400 a year are needed of this piece, which stiffens a racing quadcopter's arm from below. An upper layer of the same depth carries the motor. All sizes in mm; x runs outward from the main bolt's axis.

- Space between the packing below and the upper layer: 8.
- M5 bolt at x = 0 and M4 screw at 18.5, clamped under a plate ear 12.5 wide that ends at 23.5.
- Locating pins, 3 across, pass right through at x = 9.5 and 87.
- The motor axis is at x = 98. Its two inboard M3 screws, on circles of 16 to 19 at 45° to the arm, pass through this layer too. The two outboard screws have their heads under the upper layer and need free access from below.
- Keep 7 free round the motor axis.
- Its share of the load at the motor: 9 N up, 250 N sideways in a crash.
- It lies in the propeller's stream, outdoors.

Access to the outboard screws settles the shape: the layer has to stop at the motor's inboard half. It ends in two lobes, each round one inboard slot, with a 7 mm arc cut between them for the shaft. The screws through these slots tie the layers together at the tip.

From there back it is a plain beam, 8 mm wide to spare the propeller's air. Sideways, 250 N x 74.5 mm / 85.3 mm³ gives 218 MPa at the ear's end, under half the yield of aluminium 7075-T6.

The root widens to 12.5 mm to fill the ear, with 3.5 mm radii at the shoulders where the bending is greatest. The piece is milled from plate and anodised. Both pin holes come from the same zero as the slots, so the screws find their way through both layers. Each round hole has a 0.4 mm lead-in at both ends.

CAD program (build123d, mm):

```python
"""Lower arm. Doubles the beam, and ends under the motor's two inner screws."""

import math
from build123d import *

M5_CLEAR = 5.2
M4_CLEAR = 4.2
M3_CLEAR = 3.2
PIN_D = 3
LEAD_IN = 0.4
ARM_L = 98  # main bolt to rotor axis
EAR_PITCH = 18.5  # main bolt to ear screw
LAYER_T = 8
BEAM_W = 8
ROOT_W, ROOT_L, ROOT_R = 12.5, 23.5, 2.5  # the plates' ears have the same outline
SHOULDER_R = 3.5  # a little over the radius of the cutter that finishes the outline
ROOT_PIN_X = 9.5
TIP_PIN_X = 87
MOTOR_PCD = (16, 19)  # four M3 screws of a 22xx to 28xx outrunner
SHAFT_HOLE_D = 7  # clears a 2806.5 motor's shaft end
LOBE_R, LOBE_SLOPE = 4.4, 55
PAD_FILLET = 4
LOWER_END_ANGLE, HORN_R = 107, 0.8  # the lower layer's end, under the motor
UP = (Align.CENTER, Align.CENTER, Align.MIN)
DOWN = (Align.CENTER, Align.CENTER, Align.MAX)


def polar(start, angle, along, across=0):
    """The point that lies along a heading from start, and across it to the left."""
    c, s = math.cos(math.radians(angle)), math.sin(math.radians(angle))
    return (start[0] + along * c - across * s, start[1] + along * s + across * c)


def meet(a, heading_a, b, heading_b):
    """Where the lines through a and b cross."""
    dx, dy = polar((0, 0), heading_b, 1)
    run = ((b[0] - a[0]) * dy - (b[1] - a[1]) * dx) / math.sin(math.radians(heading_b - heading_a))
    return polar(a, heading_a, run)


def rounded_outline(corners):
    """A sketch through (point, radius) corners."""
    with BuildSketch(mode=Mode.PRIVATE) as sketch:
        Polygon(*[point for point, _ in corners], align=None)
        for point, radius in corners:
            if radius:
                fillet(sketch.vertices().sort_by_distance((*point, 0))[0], radius)
    return sketch.sketch


def about_x(half):
    """The corners on the +y side, and then their mirror images."""
    return half + [((x, -y), r) for (x, y), r in reversed(half) if abs(y) > 1e-6]


ROOT_PIN, TIP_PIN = (ROOT_PIN_X, 0), (TIP_PIN_X, 0)
ROOT_HOLES = [(M5_CLEAR, (0, 0)), (M4_CLEAR, (EAR_PITCH, 0)), (PIN_D, ROOT_PIN)]
LOWER_HOLES = [*ROOT_HOLES, (PIN_D, TIP_PIN)]
MOTOR = (ARM_L, 0)
INNER_SLOTS = (135, 225)
LOBE = polar(MOTOR, INNER_SLOTS[0], MOTOR_PCD[1] / 2)
LOBE_FLANK = polar(LOBE, LOBE_SLOPE, 0, LOBE_R)
NECK = meet(LOBE_FLANK, LOBE_SLOPE, (0, BEAM_W / 2), 0)


def layer_holes(holes, thickness):
    """The ways of screws and pins through a layer, with a lead-in at each end."""
    with BuildPart(mode=Mode.PRIVATE) as ways:
        for d, place in holes:
            with Locations(place):
                Cylinder(d / 2, thickness, align=UP)
                Cone(d / 2 + LEAD_IN, d / 2, LEAD_IN, align=UP)
            with Locations((*place, thickness)):
                Cone(d / 2, d / 2 + LEAD_IN, LEAD_IN, align=DOWN)
    return ways.part


def root_outline():
    """Square at the ear's end, round about the main bolt."""
    half = [((ROOT_L, ROOT_W / 2), ROOT_R), ((0, ROOT_W / 2), 0)]
    with BuildSketch(mode=Mode.PRIVATE) as sketch:
        add(rounded_outline(about_x(half)))
        Circle(ROOT_W / 2)
    return sketch.sketch


def arm_outline(tip):
    """Root, beam and the given corners of the motor end."""
    with BuildSketch(mode=Mode.PRIVATE) as sketch:
        add(root_outline())
        add(rounded_outline(about_x(tip + [(NECK, PAD_FILLET), ((EAR_PITCH, BEAM_W / 2), 0)])))
        shoulders = sketch.vertices().filter_by(lambda v: abs(abs(v.Y) - BEAM_W / 2) < 1e-3 and v.X < ROOT_L)
        fillet(shoulders, SHOULDER_R)
    return sketch.sketch


def motor_slots(angles):
    with BuildSketch(mode=Mode.PRIVATE) as sketch:
        for angle in angles:
            with Locations(polar(MOTOR, angle, sum(MOTOR_PCD) / 4)):
                SlotCenterToCenter((MOTOR_PCD[1] - MOTOR_PCD[0]) / 2, M3_CLEAR, rotation=angle)
    return sketch.sketch


end = polar(LOBE, LOWER_END_ANGLE, 0, -LOBE_R)
tip = [(meet(end, LOWER_END_ANGLE, MOTOR, 0), 0), (meet(end, LOWER_END_ANGLE, LOBE_FLANK, LOBE_SLOPE), LOBE_R)]
with BuildPart() as arm:
    with BuildSketch() as plan:
        add(arm_outline(tip))
        with Locations(MOTOR):
            Circle(SHAFT_HOLE_D / 2, mode=Mode.SUBTRACT)  # leaves the way to the motor's shaft open
        fillet(plan.vertices().group_by(Axis.X)[-1], HORN_R)
    extrude(amount=LAYER_T)
    extrude(motor_slots(INNER_SLOTS), amount=LAYER_T, mode=Mode.SUBTRACT)
    add(layer_holes(LOWER_HOLES, LAYER_T), mode=Mode.SUBTRACT)

result = arm.part
```
